A toy truck's cab has a badge and two sun strips in a contrasting colour, seen through openings in its front skin. Design what fills them. Heights are from the floor and widths from the centreline, in mm.

- The skin is 1.8 thick, bowed to about 81 radius round an upright axis, and leans back slightly. From height 66.9 up its outside rounds back toward the roof at 5 radius.
- Badge opening: height 64.2 to 68.7, half width 4.6 at the foot and 6.9 at the top.
- Strip openings, one each side, from 1.3 to 25.6 out. They are filled from height 59.6 up to 61.3 near the centre, 65 between 9.9 and 20.8 out, and 61.6 beyond.
- Dark glazing backs the openings below 59.6.
- A 1.9 diameter peg stands inward from the skin on the centreline at height 62.7.
- No load but a child's fingers; it never comes off. 60,000 a year.

Three separate inlays would mean three small pieces to place by hand, so one ABS moulding carries them all on a common back. It is solvent-cemented behind the skin, with a 2.0 mm hole over the 1.9 mm peg to place it.

The back is 1.2 mm thick and follows the skin's bow with 0.1 mm to spare. It reaches 20 mm each side and rises behind the badge. It overlaps the skin, so the insert cannot be pulled out forwards; the cement takes a push from outside.

The strips stop 0.5 mm below the outer surface and read as recessed; the badge stands 0.8 mm proud. Both have 0.1 mm of clearance round their edges. All of it draws straight along the truck, and the mould parts along the bowed back.

A solid badge would be 0.8 + 1.8 + 0.1 + 1.2 = 3.9 mm thick, and solid strips 2.6 mm; on a 1.2 mm back their faces would sink where they are seen. So both are hollowed from behind to walls of 1.2 mm: 2.7 mm deep in the badge and 1.4 mm deep in the tall part of each strip, with 1° of draft. The strips' low ends are only 1.5 to 1.8 mm high, too little for a hollow between two such walls. They stay solid, and a slight sink can remain there.

CAD program (build123d, mm):

```python
"""Visor insert."""

import functools
import math
from build123d import *

WALL = 1.8
DRAFT = 1.0  # degrees
SLIP = 0.1  # round a piece that is laid in
BOW_AXIS = 48.3  # the front is bowed about an upright axis at this x
SCREEN_FOOT, SCREEN_RAKE, BROW_Z = (-34.5, 20), 0.0425, 69.4  # the rake is in mm a mm
BOW_PROFILE = [SCREEN_FOOT, (SCREEN_FOOT[0] + SCREEN_RAKE * (BROW_Z - SCREEN_FOOT[1]), BROW_Z, 5), (-27.3, 72.9, 6), (-20, 74.8), (40, 74.8), (40, 20)]
MULLION, STRIP_FOOT, STRIP_SUNK = 1.3, 59.6, 0.5
VISOR_EDGE = [(25.6, 61.6), (20.8, 61.6), (20.8, 65), (9.9, 65), (7.1, 61.3), (MULLION, 61.3)]
SUN_STRIP = [(MULLION, STRIP_FOOT), (25.6, STRIP_FOOT), *VISOR_EDGE]
STRIP_HOLLOW = [(5.8, STRIP_FOOT), (20.8, STRIP_FOOT), (20.8, 65), (9.9, 65)]  # the strip's tall part, its slanted side carried down to the foot
BADGE, BADGE_PROUD = [(-4.6, 64.2, 0.6), (4.6, 64.2, 0.6), (6.9, 68.7, 0.6), (-6.9, 68.7, 0.6)], 0.8
VISOR_BACKING = [(-20, STRIP_FOOT + SLIP), (20, STRIP_FOOT + SLIP), (20, 66), (8.5, 66), (8.5, 68), (-8.5, 68), (-8.5, 66), (-20, 66)]
GLASS, GLASS_INSET = 1.2, WALL + 0.1
TRIM_PEG_D = 2.0
VISOR_PEG = 62.7


def taper(depth, degrees):
    return depth * math.tan(math.radians(degrees))


ADD = Mode.ADD
CUT = Mode.SUBTRACT


def plane(axis, level):
    origin, across, normal = {"X": ((level, 0, 0), (0, 1, 0), (1, 0, 0)), "Y": ((0, level, 0), (1, 0, 0), (0, -1, 0)),
                              "Z": ((0, 0, level), (1, 0, 0), (0, 0, 1))}[axis]
    return Plane(origin, across, normal)


def outline(corners, inset=0):
    """The face inside the corners, its sides moved in by inset and its corners rounded."""
    points = [Vector(*c[:2]) for c in corners]
    sense = math.copysign(1, sum(a.cross(b).Z for a, b in zip(points, points[1:] + points[:1])))
    runs = []
    for k, corner in enumerate(corners):
        come, go = (points[k] - points[k - 1]).normalized(), (points[(k + 1) % len(points)] - points[k]).normalized()
        turn = math.atan2(come.cross(go).Z * sense, come.dot(go))
        inward = Vector(0, 0, sense).cross(come + go).normalized()
        tip = points[k] + inward * (inset / math.cos(turn / 2))
        radius = corner[2] - inset * math.copysign(1, turn) if len(corner) > 2 and corner[2] else 0
        reach, sag = radius * math.tan(abs(turn) / 2), math.copysign(radius * (1 / math.cos(turn / 2) - 1), turn)
        runs.append([tip - come * reach, tip + inward * sag, tip + go * reach] if radius > 0.15 else [tip])
    edges = []
    for before, run in zip(runs[-1:] + runs, runs):
        edges += [Edge.make_line(before[-1], run[0])] + ([Edge.make_three_point_arc(*run)] if len(run) > 1 else [])
    return Face(Wire(edges))


def prism(axis, corners, start, end, slope=DRAFT, inset=0, bevel=0, edge=0):
    """An outline extruded along an axis from start to end, narrowing by its draft, with the far edges bevelled or rounded."""
    foot, way = plane(axis, start), (plane(axis, end).origin - plane(axis, start).origin).normalized()
    with BuildPart() as part:
        extrude(foot * outline(corners, inset), abs(end - start), way)
        if slope:
            draft([f for f in part.faces() if abs(f.normal_at().dot(way)) < 0.5], Plane(foot.origin, z_dir=way), slope)
        far = part.faces().sort_by(Axis((0, 0, 0), way))[-1].edges()
        if bevel:
            chamfer(far, bevel)
        if edge:
            fillet(far, edge)
    return part.part


def rod(axis, at, d, start, end, slope=DRAFT, lead=0, mouth=0):
    """A round pin that narrows from start to end; lead chamfers its tip, and mouth flares its root."""
    length, foot = abs(end - start), plane(axis, start)
    tip = d / 2 - taper(length, slope)
    root = [(d / 2 + mouth, 0), (d / 2, mouth)] if mouth else [(d / 2, 0)]
    nose = [(tip, length - lead), (tip - lead, length)] if lead else [(tip, length)]
    with BuildPart() as part:
        revolve(Plane.XZ * outline([(0, 0), *root, *nose, (0, length)]), Axis.Z)
    way = plane(axis, end).origin - foot.origin
    return Plane(foot.from_local_coords(at), foot.x_dir, way.normalized()) * part.part


def both(solid):
    return [solid, solid.mirror(Plane.XZ)]


def boss(*sizes, mode=ADD, twin=False, **options):
    add(both(rod(*sizes, **options)) if twin else rod(*sizes, **options), mode=mode)


bore = functools.partial(boss, mode=CUT)


def bow(inset, profile=BOW_PROFILE):
    """All that lies behind the cab's bowed front."""
    upright = Axis((BOW_AXIS, 0, 0), (0, 0, 1))
    with BuildPart() as front:
        revolve((Plane.XZ * outline(profile, inset)).rotate(upright, -50), upright, 100)
    return front.part


with BuildPart() as visor:
    add(bow(GLASS_INSET) & prism("X", VISOR_BACKING, -36, -22, 0))
    add(both(bow(STRIP_SUNK) & prism("X", SUN_STRIP, -36, -22, 0, SLIP)))
    add(bow(-BADGE_PROUD) & prism("X", BADGE, -36, -22, 0, SLIP))
    add(bow(GLASS_INSET + GLASS), mode=CUT)
    # Badge and strips are hollowed from behind to walls as thick as the back, so that their faces don't sink
    add(bow(GLASS - BADGE_PROUD) & prism("X", BADGE, -28.5, -36, inset=SLIP + GLASS), mode=CUT)
    add(both(bow(STRIP_SUNK + GLASS) & prism("X", STRIP_HOLLOW, -26.5, -36, inset=SLIP + GLASS)), mode=CUT)
    bore("X", (0, VISOR_PEG), TRIM_PEG_D, -34, -28, 0)

result = visor.part
```
